One of the robot's wrist motors has to stand 55 mm behind its mounting plate, so that its shaft coupling fits in between. Design what holds it there.

From the plate's rear face: the plate has a 50 mm H7 bore and four M5 threads on a 70 mm circle. The motor's flange is 60 mm square, with a 50 mm pilot 3 mm high, and its four M5 × 70 screws are on the same circle. The coupling is 30 mm in diameter, starts 11 mm in front of the motor's flange and runs on into the plate's bore.

Two larger motors stand alongside, and their housings come within 44 mm of the axis. The motor weighs 1.7 kg and gives a few newton metres. What matters is that its shaft lines up with the one it drives. Ten a year, in a dry housing. But the plate closes a gear case, whose grease reaches the coupling through the bore, and the four threads, which go right through; it must not get out. The motor has a shaft seal, and an O-ring on its pilot.

Alignment decides this part, so it is a turned sleeve that centres at both ends. At the front a 50 mm spigot, 4 mm long, enters the plate's bore; h7 allows it 49.975 to 50 mm, and the program draws it at 49.97 mm to show the clearance. At the rear a 50 mm H7 recess, 5 mm deep, takes the motor's pilot. Both are held to h7 and H7. Size alone does not line them up: the recess must also run true to the spigot within 0.05 mm, so the second end is turned in soft jaws that are bored in place.

Between them the bore is 38 mm, 4 mm clear of the turning coupling all round.

The outside is 82 mm. That puts 3 mm of metal outside the four 5.5 mm screw holes and stays 3 mm clear of the neighbouring motors. The screws run through motor flange and sleeve into the plate, so one set clamps everything and the sleeve needs no threads.

The sleeve also keeps the gear case's grease in, so its wall has no windows. Liquid gasket seals its front face, the motor's O-ring its recess, and thread lock the screws.

The loads are small. Aluminium 6061 is stiff enough at this section, light on a moving arm, and quick to turn.

CAD program (FreeCAD, mm):

```python
"""Motor spacer, along X: the plate's rear face is at X = 385, the motor's flange face at X = 330."""

import math
import FreeCAD as App
import Part
from FreeCAD import Vector

FIT = 0.03


def polar(radius, angle):
    return radius * math.cos(math.radians(angle)), radius * math.sin(math.radians(angle))


def ring(pcd, count):
    return [polar(pcd / 2, 180 / count + 360 * k / count) for k in range(count)]


def revolved(profile):
    """A closed profile of (diameter, level), turned about the X axis."""
    points = [Vector(level, d / 2, 0) for d, level in profile]
    face = Part.Face(Part.makePolygon(points + points[:1]))
    return face.revolve(Vector(0, 0, 0), Vector(1, 0, 0), 360)


PILOT = 50
PCD = 70
SCREW_HOLE = 5.5  # M5

ELBOW_FRONT = 385
SPACER = 55
J6_MOTOR_FACE = ELBOW_FRONT - SPACER

BODY = 82
SPIGOT = 50 - FIT
SPIGOT_END = ELBOW_FRONT + 4
BORE = 38
PILOT_FLOOR = J6_MOTOR_FACE + 5
LEAD = 0.5

# Outer corners have a lead-in.
outer = [
    (BODY - 2 * LEAD, J6_MOTOR_FACE),
    (BODY, J6_MOTOR_FACE + LEAD),
    (BODY, ELBOW_FRONT - LEAD),
    (BODY - 2 * LEAD, ELBOW_FRONT),
    (SPIGOT, ELBOW_FRONT),
    (SPIGOT, SPIGOT_END - LEAD),
    (SPIGOT - 2 * LEAD, SPIGOT_END),
]
inner = [
    (PILOT + 2 * LEAD, J6_MOTOR_FACE),
    (PILOT, J6_MOTOR_FACE + LEAD),
    (PILOT, PILOT_FLOOR),
    (BORE + 2 * LEAD, PILOT_FLOOR),
    (BORE, PILOT_FLOOR + LEAD),
    (BORE, SPIGOT_END - LEAD),
    (BORE + 2 * LEAD, SPIGOT_END),
]
MOTOR_SPACER = revolved(inner + outer[::-1])

J6_MOTOR_SCREWS = [
    Part.makeCylinder(SCREW_HOLE / 2, SPACER + 2, Vector(J6_MOTOR_FACE - 1, y, z), Vector(1, 0, 0))
    for y, z in ring(PCD, 4)
]

result = MOTOR_SPACER.cut(J6_MOTOR_SCREWS)
Part.show(result)
```
